Heating coils of 2.5 mm FeCrAl wire lie side by side in a fibre module. At the module's end, neighbouring coils must be joined in series.

- Two straight wire tails stand 20 mm out of the module's end face. They lie 69.8 mm from the furnace's axis and 45° apart, so 53.4 mm from each other.
- The joint carries 19.3 A and must run cooler than the coils, as it lies in a closed pocket.
- The pocket is ring-shaped, from 55 to 75 mm radius, and 33 mm deep from the end face.
- The coils reach 1,150 °C, in air.
- The joints must last as long as the coils and can't rely on screws.
- 360 a year.

At up to 1,150 °C in air the joint must be the same alloy as the coils, and welded. I bend a U from 5 mm FeCrAl rod. Its section is four times that of the wire, so each millimetre makes a quarter of the heat and sheds it from twice the surface.

The legs are 52 mm apart, which lays each one against its tail. Each leg has 16 mm of straight rod for a long lap weld, since a butt joint in this alloy would be brittle. Starting 4 mm off the module's face, the laps end level with the tails.

The two bends have an 8 mm centreline radius, gentle enough for the rod. The U is 24 mm high to its centreline. With the 4 mm gap and half the rod it reaches 30.5 mm into the 33 mm pocket. Straight across, it stays between 60 and 71 mm from the axis, clear of both pocket walls.

The part in CadQuery (millimetres):

```python
"""Coil bridge. The origin lies midway between the ends of its legs, 4 mm off the module's end face; z points away from the module."""

from math import atan2, degrees, radians, sin, sqrt, tau
import cadquery as cq

CHAMBER_R = 50
COIL_D = 16
COIL_WIRE = 2.5
COIL_PITCH = 8
COIL_WOUND = (COIL_D - COIL_WIRE) / 2
COIL_RISE = degrees(atan2(COIL_PITCH, tau * COIL_WOUND))
COIL_CHANNEL = COIL_D + 2
COIL_STEP = 45
COIL_R = CHAMBER_R + 4 + COIL_CHANNEL / 2
LEAD_D = 5
LEAD_LAP = 16
COIL_KNEE = 4
COIL_ASIDE = COIL_KNEE * (1 - sin(radians(COIL_RISE)))
LEAD_R = COIL_R + COIL_WOUND - sqrt(((LEAD_D + COIL_WIRE) / 2) ** 2 - COIL_ASIDE ** 2)  # rods lie along the tails
BRIDGE_SPAN, BRIDGE_BEND = 2 * LEAD_R * sin(radians(COIL_STEP / 2)), 8
BRIDGE_H = LEAD_LAP + BRIDGE_BEND

path = (
    cq.Workplane("XZ")
    .moveTo(-BRIDGE_SPAN / 2, 0)
    .vLineTo(BRIDGE_H - BRIDGE_BEND)
    .tangentArcPoint((BRIDGE_BEND, BRIDGE_BEND), relative=True)
    .hLineTo(BRIDGE_SPAN / 2 - BRIDGE_BEND)
    .tangentArcPoint((BRIDGE_BEND, -BRIDGE_BEND), relative=True)
    .vLineTo(0)
)

result = (
    cq.Workplane("XY", origin=(-BRIDGE_SPAN / 2, 0, 0))
    .circle(LEAD_D / 2)
    .sweep(path)
)
```
